Below the lowest drawer of a ward cart, a strip closes the front of the cabinet and sets the distance between the two side walls while they are being fastened. Datum: the middle of the opening's lower edge, on the cabinet's front face.
- The walls' inner faces must end up 596 mm apart.
- The base lies at height 0 and the drawer front's lower edge at 25 mm; a gap of 2 to 4 mm must stay below the drawer.
- Each wall has one M4 thread, 20 mm behind the face and 11 mm up, reached from between the walls.
- Behind the face, 50 mm of depth is free up to a height of 25 mm.
- It carries no drawer load. It is wiped daily with detergent and alcohol, and no sharp edge may face the user.
- 2,000 a year.

With no drawer load, 0.91 mm DC01 is enough, laser cut, folded and powder coated. The length matters most: 596 mm over the two end tabs, so that pulling the tabs against the walls sets their spacing.

The face is 22 mm high and leaves a 3 mm gap under the drawer. Top and bottom edges turn back 10 mm; these lips stiffen the long strip and keep cut edges away from hands and cloths. The tabs run 28 mm back, so the screw hole at 20 mm has metal all round and stays clear of the bend. The holes are 5 mm for an M4 screw, which lets the sill be set by half a millimetre before tightening. The corners between tabs and lips stay open, so each bend can be made freely.

The part in CadQuery (millimetres):

```python
"""Sill. The origin is on the face at half its height, 11 mm above the brief's datum; y runs back into the cabinet and z up."""

import cadquery as cq

T20 = 0.91
BEND_R = 1.2
M4_SET = 5
FRONT_W, GAP, SILL_H = 590, 3, 22
TAB_L = 28
TAB_SCREW = 20
SILL_LIP = 10
WALL_X = FRONT_W / 2 + GAP


def channel(plane, width, depth, length, t, r=BEND_R):
    """A folded U, centred on the plane with its back on the x axis."""
    side, outer = width / 2, r + t
    return (
        cq.Workplane(plane)
        .moveTo(-side, depth)
        .lineTo(-side, outer)
        .tangentArcPoint((outer, -outer))
        .lineTo(side - outer, 0)
        .tangentArcPoint((outer, outer))
        .lineTo(side, depth)
        .lineTo(side - t, depth)
        .lineTo(side - t, outer)
        .tangentArcPoint((-r, -r))
        .lineTo(outer - side, t)
        .tangentArcPoint((-r, r))
        .lineTo(t - side, depth)
        .close()
        .extrude(length / 2, both=True)
    )


edge = BEND_R + T20
sill = channel("XY", 2 * WALL_X, TAB_L, SILL_H - 2 * edge, T20)
sill = sill.union(channel("ZY", SILL_H, SILL_LIP, 2 * (WALL_X - edge), T20))
screws = (
    cq.Workplane("YZ")
    .center(TAB_SCREW, 0)
    .circle(M4_SET / 2)
    .extrude(WALL_X + 1, both=True)
)

result = sill.cut(screws)
```
